- Sixty a year, one on each crawler. It holds three windows on the rear-view camera's body and shades them from drips and light above.
- Datum: the body's flat rear face, x from its centre, z from the lid that it stands on.
- Body face: 42 mm wide, 34 mm high. M2.5 threads at x = ±17.5, z = 4 and x = ±16, z = 28.
- Windows: 15 × 2 mm glass, lapped to +0/−0.05, each on a 1 mm O-ring sunk in the face. Camera at x = 0, z = 25; lamps at x = ±9.3, z = 10.5.
- The lens sits level with the face and needs at least 25 degrees of free view upward. Lamp light mustn't leak sideways into it.
- Water at 1.5 MPa presses the glass onto the body. Knocks from pipe walls.

Water pressure seats the glass, so this piece only has to keep the windows in place, squeeze their O-rings and take knocks. It is milled from 6061 and anodised black.

The web is 4 mm thick. Three pockets, 15.2 mm wide and 2 mm deep, match the glass, so the hood meets the body metal to metal and the O-rings get their set squeeze. Openings of 12 mm leave a rim over each window. At least 2 mm of metal stands between the pockets, which keeps lamp light from passing through glass into the lens.

Above the windows a 3 mm visor runs out 11 mm. Its underside is 9 mm above the lens axis and its edge about 15 mm from the lens, so the free view upward is about 30 degrees. The sides and bottom are open, so water and silt run off. The lower edge stops 0.4 mm above the lid, so the hood seats on the body alone.

CAD program (FreeCAD, mm):

```python
"""Rear camera hood, drawn where it sits on the crawler.

The body's rear face lies at y = 353 and the lid's top at z = 98; x = 0 is the body's centre, and y points rearward.
"""

import FreeCAD as App
import Part
from FreeCAD import Vector

CLEARANCE = {2: 2.4, 2.5: 2.9, 3: 3.4, 4: 4.5, 5: 5.5}
SIDES = (1, -1)
NY = Vector(0, -1, 0)
PANE_D = 15
PANE_T = 2
PANE_OPENING = 12
BOX_TOP = 92
LID_T = 6
REAR_X = 21
REAR_END = 353
HOOD_END = 368
HOOD_TOP = 135
LID_TOP = BOX_TOP + LID_T
HOOD_SCREWS = [(s * x, z) for s in SIDES for x, z in ((17.5, 102), (16, 126))]
REAR_EYE, REAR_LAMPS = (0, 123), [(s * 9.3, 108.5) for s in SIDES]  # camera and lamps have a window each, with metal between them


def clear(at, way, m, depth):
    """Clearance hole for a screw."""
    return Part.makeCylinder(CLEARANCE[m] / 2, depth, at, way)


def disc(r, at, y, height):
    """A round pocket's volume at (x, z), from y rearward."""
    return Part.makeCylinder(r, height, Vector(at[0], y, at[1]), Vector(0, 1, 0))


HOOD_WEB_Y, VISOR_T = REAR_END + PANE_T + 2, 3
HOOD_BOLTS = [clear(Vector(x, HOOD_WEB_Y, z), NY, 2.5, HOOD_WEB_Y - REAR_END) for x, z in HOOD_SCREWS]

hood = Part.makeBox(2 * REAR_X, HOOD_END - REAR_END, HOOD_TOP - LID_TOP - 0.4, Vector(-REAR_X, REAR_END, LID_TOP + 0.4))
hood = hood.makeFillet(1.5, [e for e in hood.Edges if e.BoundBox.YLength > 1])
hood = hood.cut(Part.makeBox(4 * REAR_X, HOOD_END - HOOD_WEB_Y, HOOD_TOP - VISOR_T - BOX_TOP, Vector(-2 * REAR_X, HOOD_WEB_Y, BOX_TOP)))  # open under the visor
for eye in (REAR_EYE, *REAR_LAMPS):
    hood = hood.cut(disc(PANE_D / 2 + 0.1, eye, REAR_END, PANE_T))
    hood = hood.cut(disc(PANE_OPENING / 2, eye, REAR_END, HOOD_WEB_Y - REAR_END))
for bolt in HOOD_BOLTS:
    hood = hood.cut(bolt)

result = hood
Part.show(result)
```
